Roof of a camera quadcopter: it carries the battery and an action camera, 260 g in all, and in a hard pull-out they press down with 23 N. Cost is tight, and live boards sit underneath.

From the frame's centre, nose to -y:
- It rests on 6 mm posts, M3, at (±13.5, -68), (±12.5, -31.5), (±15.25, 31) and (±13.5, 61.5).
- Two camera plates, 1.5 mm thick, reach up to it at x = ±14.9. Each has two tabs 6 mm long, at y = -59.5 and -42.5.
- The flight camera pivots at y = -50, 15 mm below the roof's underside. Its 14 mm lens tilts from level to 80 degrees upward.
- The battery strap is 20 mm wide, and pilots shift the battery fore and aft for balance. The action camera has its own strap, up to 16 mm wide.
- The battery lead passes down through the roof. An SMA aerial socket, 6.5 mm hole, goes at the tail.

We build 3,000 a year.

The steepest camera angle shapes the nose. At 80 degrees the lens points almost straight up through the roof, so the plate is forked there, 20 mm wide and 26 mm deep. The lens clears the fork's end by about 0.3 mm.

I rout the plate from 2 mm phenolic laminate, which is cheap and insulates above the boards. It is 144 mm long and 37.6 mm wide in the middle. With 23 N at one point between the post rows at -31.5 and 31, the weakest section, through a lead window and two accessory holes, sees about 40 MPa.

The battery strap's slots are 43 mm long, so a 20 mm strap can move 23 mm for balance. They leave as little as 1.6 mm of sheet outside them, which a crash may break. A cross slot of 16.5 mm takes the action camera's strap. Strap slots and lead windows are chamfered on both faces to spare webbing and insulation.

The camera plates' slots have 0.1 mm of play and relieved corners, so the tabs seat fully.

The part in CadQuery (millimetres):

```python
"""Top plate."""

import math

import cadquery as cq

PLATE_T = 2
CAMERA_T = 1.5
EDGE = 0.3  # chamfer on the plate's outline, on strap slots and lead windows, and lead-in for screws and tabs
SCREW_HOLE = 3.2  # fine clearance for M3
RELIEF_D = 1.1  # clears the inside corners of tabs and slots
RELIEF_DEPTH = 0.35
STANDOFF_ROWS = [(13.5, -68), (12.5, -31.5), (15.25, 31), (13.5, 61.5)]  # x to each side, y
LOBE_R = 3.5
NOSE_Y = STANDOFF_ROWS[0][1] - LOBE_R
SPINE_X = 17.3  # half the width of the body at the camera bay
CAMERA_Y = -51
CAMERA_GAP = 28.3  # a standard 28 mm camera's screws draw the plates in until their tabs bear in the slots
CAMERA_X = (CAMERA_GAP + CAMERA_T) / 2
TAB_L = 6
TAB_PITCH = 17
TAB_PLAY = 0.1
FORK_X = 10
TOP_OUTLINE = [(FORK_X, -45.3, 2.5), (FORK_X, NOSE_Y, LOBE_R), (SPINE_X, NOSE_Y, LOBE_R), (SPINE_X, -24, 60), (18.8, -13, 30),
               (18.8, 29.5, 8), (16.4, 36.5, 20), (16.4, 63.9, 3.5), (10.2, 67.2, 4), (8.4, 72.6, 2.8)]
TAIL_NOTCH_R = 4.7
TOP_NOTCH_Y = 71.2
TOP_HORN_R = 0.8
KITE = [(0, -13.2, 0.9), (5.2, 0, 1.5), (0, 8.4, 2)]
TOP_KITE_Y = 36
TAIL_VENT = [(-4.6, 1.2, 1.5), (5.8, -13.6, 1.1), (3.7, -1, 1.5), (-4.6, 11.7, 1.3)]
TAIL_VENT_AT = (6, 46)
AERIAL_HOLE = 6.5  # standard SMA bulkhead socket
AERIAL_Y = 61
WINDOW = (16.5, 10, 3)  # width, length, corner radius
WINDOW_PITCH = 14.5
WINDOWS_Y = -8.2
ACCESSORY_SQUARE = 24
ACCESSORY_Y = -7.5
STRAP_SLOT_W = 2
TOP_STRAP_L = 43
TOP_STRAP_AT = (16, 6.2)
CROSS_STRAP_L = 16.5
CROSS_STRAP_Y = -36.3
TIE_SLOT = (5, 2.2)
TIE_PITCH = 7.5
TIES_Y = 14.6
QUARTERS = [(1, 1), (-1, 1), (-1, -1), (1, -1)]  # signs of x and y at a square's corners


def both_sides(half):
    """Points or corners on the right, followed by their mirror images on the left."""
    return half + [(-x, *rest) for x, *rest in reversed(half) if x]


def square(side, y=0):
    return [(right * side / 2, y + rear * side / 2) for right, rear in QUARTERS]


STANDOFFS = both_sides(STANDOFF_ROWS)
TAB_SLOTS = both_sides([(CAMERA_X, CAMERA_Y - TAB_PITCH / 2), (CAMERA_X, CAMERA_Y + TAB_PITCH / 2)])
WINDOWS = [(0, WINDOWS_Y - WINDOW_PITCH / 2), (0, WINDOWS_Y + WINDOW_PITCH / 2)]
TOP_STRAPS = both_sides([TOP_STRAP_AT])
TIE_SLOTS = square(TIE_PITCH, TIES_Y)
ACCESSORY_HOLES = square(ACCESSORY_SQUARE, ACCESSORY_Y)


def outline(corners, at=(0, 0)):
    """The closed wire round corners (x, y, radius)."""
    path = cq.Workplane("XY", origin=(*at, 0))
    points = [cq.Vector(x, y) for x, y, _ in corners]
    for i, (_, _, radius) in enumerate(corners):
        corner = points[i]
        back = (points[i - 1] - corner).normalized()
        ahead = (points[(i + 1) % len(points)] - corner).normalized()
        half_angle = back.getAngle(ahead) / 2
        reach = radius / math.tan(half_angle)
        start, end = corner + back * reach, corner + ahead * reach
        middle = corner + (back + ahead).normalized() * (radius / math.sin(half_angle) - radius)
        path = path.lineTo(start.x, start.y) if i else path.moveTo(start.x, start.y)
        path = path.threePointArc((middle.x, middle.y), (end.x, end.y))
    return path.close()


def notched(plan, y, horn_r):
    """A plate with the round notch in its tail, between two rounded horns."""
    notch = (
        cq.Workplane("XY", origin=(0, y, 0))
        .transformed(rotate=(0, 0, 90))
        .circle(TAIL_NOTCH_R)
        .extrude(PLATE_T)
    )
    horns = cq.selectors.BoxSelector((-TAIL_NOTCH_R, y, 0), (TAIL_NOTCH_R, y + TAIL_NOTCH_R, PLATE_T))
    return plan.extrude(PLATE_T).cut(notch).edges("|Z").edges(horns).fillet(horn_r)


def tab_slots(plate):
    """Cut four slots for the camera plates' tabs, each with a relief across both ends."""
    length, width = TAB_L + TAB_PLAY - RELIEF_D, CAMERA_T + TAB_PLAY
    reliefs = [(x, y + end * length / 2) for x, y in TAB_SLOTS for end in (-1, 1)]
    return (
        plate.pushPoints(TAB_SLOTS).rect(width, length).cutBlind(PLATE_T)
        .pushPoints(reliefs).slot2D(width + 2 * RELIEF_DEPTH, RELIEF_D).cutBlind(PLATE_T)
    )


plate = notched(outline(both_sides(TOP_OUTLINE)), TOP_NOTCH_Y, TOP_HORN_R)

# ways for the battery's lead and the straps
windows = (
    cq.Workplane("XY")
    .pushPoints(WINDOWS)
    .box(WINDOW[0], WINDOW[1], PLATE_T, centered=(True, True, False))
    .edges("|Z")
    .fillet(WINDOW[2])
)
plate = (
    plate.cut(windows)
    .pushPoints(TOP_STRAPS).slot2D(TOP_STRAP_L, STRAP_SLOT_W, 90).cutBlind(PLATE_T)
    .pushPoints([(0, CROSS_STRAP_Y)]).slot2D(CROSS_STRAP_L, STRAP_SLOT_W).cutBlind(PLATE_T)
    .pushPoints(STANDOFFS).circle(SCREW_HOLE / 2).cutBlind(PLATE_T)
    .faces(">Z").edges().chamfer(EDGE)
)
plate = tab_slots(plate).faces("<Z").edges().chamfer(EDGE)

# vents, slots for cable ties and the holes for aerial and accessories keep square edges
tail_vent = outline(TAIL_VENT, TAIL_VENT_AT).extrude(PLATE_T)
kite = outline(both_sides(KITE), (0, TOP_KITE_Y)).extrude(PLATE_T)
plate = (
    plate.cut(tail_vent)
    .cut(tail_vent.mirror("YZ"))
    .cut(kite)
    .pushPoints(TIE_SLOTS).slot2D(*TIE_SLOT, 90).cutBlind(PLATE_T)
    .pushPoints([(0, AERIAL_Y)]).circle(AERIAL_HOLE / 2).cutBlind(PLATE_T)
    .pushPoints(ACCESSORY_HOLES).circle(SCREW_HOLE / 2).cutBlind(PLATE_T)
)

result = plate
```
